A pulley shaft turns in ball bearings that are free to slide in their block. This cap keeps the outer ring from drifting out.

Datum is the shaft axis at the block's side face. The block has a recess 35 mm across and 3 mm deep, and below it the 28 mm bearing bore. The outer ring's face lies 0.1 mm under the recess floor. The inner ring is 17.1 mm across and turns, as does the 12 mm shaft, which ends 2.5 mm below the side face.

Three M4 threads, countersunk at their mouths, are centred 17.25 mm from the axis at 90°, 200° and 340°. Four more M4 threads on a 31 mm square belong to accessories and must stay free, so nothing may stand above the side face.

Thrust is only the few newtons of a wandering belt. It must come out again for service. 1,500 a year.

The cap must fill the recess flush, stay clear of the inner ring and leave the accessory threads alone. It is a 3 mm disc of 6061, milled and anodised, 34.9 mm across for 0.05 mm of play all round.

Its 22 mm hole clears the turning inner ring by about 2.4 mm. Since the ring lies 0.1 mm under the recess floor, the cap cannot pinch it.

The threads stand almost on the disc's edge, so the screws do not pass through whole holes. Countersunk notches in the rim take the inner part of each head, and the block takes the rest. The three heads clamp the cap and stop it turning. The notches are drilled and countersunk in solid stock before the rim is milled, because a drill would wander in a half-open hole.

For service, a hook put through the 22 mm hole lifts the cap out. The hole has a step in the underside, 24 mm across and 1 mm deep, which gives the hook a 1 mm ledge to get under; 2 mm of cap still covers the outer ring all round. A fourth notch in the rim would give hardly any hold: it would end on the recess floor, where the cap lies flat, and only the rim's 0.3 mm chamfer would be free beside it. Three shallow dimples mark the face.

The model, in FreeCAD:

```python
"""Bearing cap. Three countersunk heads stand on its rim: they clamp it and keep it from turning."""

import math
import FreeCAD as App
import Part
from FreeCAD import Vector

CLEAR = {3: 3.4, 4: 4.5, 5: 5.5}
SINK = {3: 6.72, 4: 8.96}  # ISO 10642 heads
EDGE = 0.3
CAP_D, CAP_T, CAP_HOLE, CAP_PLAY, CAP_BEVEL = 35, 3, 22, 0.1, 1
CAP_SCREW_R = 17.25
CAP_SCREW_ANGLES = (90, 200, 340)
PRY_D, PRY_DEPTH = 24, 1  # step under the hole: a hook lifts the cap by it
DIMPLES, DIMPLE_D, DIMPLE_R, DIMPLE_DEPTH, DIMPLE_FROM = 3, 3, 14.3, 0.3, 30
DOWN = Vector(0, 0, -1)


def polar(r, angle):
    return Vector(r * math.cos(math.radians(angle)), r * math.sin(math.radians(angle)), 0)


def blind(d, depth, at):
    """A flat-bottomed hole, down from the given point."""
    return Part.makeCylinder(d / 2, depth, at, DOWN)


def countersunk(r, sink_r, at):
    """A through hole with a 90 degree countersink, down from the given point."""
    hole = Part.makeCylinder(r, CAP_T + 1, at, DOWN)
    return hole.fuse(Part.makeCone(sink_r, r, sink_r - r, at, DOWN))


cap = Part.makeCylinder((CAP_D - CAP_PLAY) / 2, CAP_T, Vector(0, 0, -CAP_T))
cap = cap.makeChamfer(EDGE, [e for e in cap.Edges if isinstance(e.Curve, Part.Circle)])
cap = cap.cut(countersunk(CAP_HOLE / 2, CAP_HOLE / 2 + CAP_BEVEL, Vector(0, 0, 0)))
for a in CAP_SCREW_ANGLES:
    cap = cap.cut(countersunk(CLEAR[4] / 2, SINK[4] / 2, polar(CAP_SCREW_R, a)))
cap = cap.cut(blind(PRY_D, PRY_DEPTH, Vector(0, 0, PRY_DEPTH - CAP_T)))
for i in range(DIMPLES):
    cap = cap.cut(blind(DIMPLE_D, DIMPLE_DEPTH, polar(DIMPLE_R, DIMPLE_FROM + i * 360 / DIMPLES)))

result = cap.removeSplitter()
Part.show(result)
```
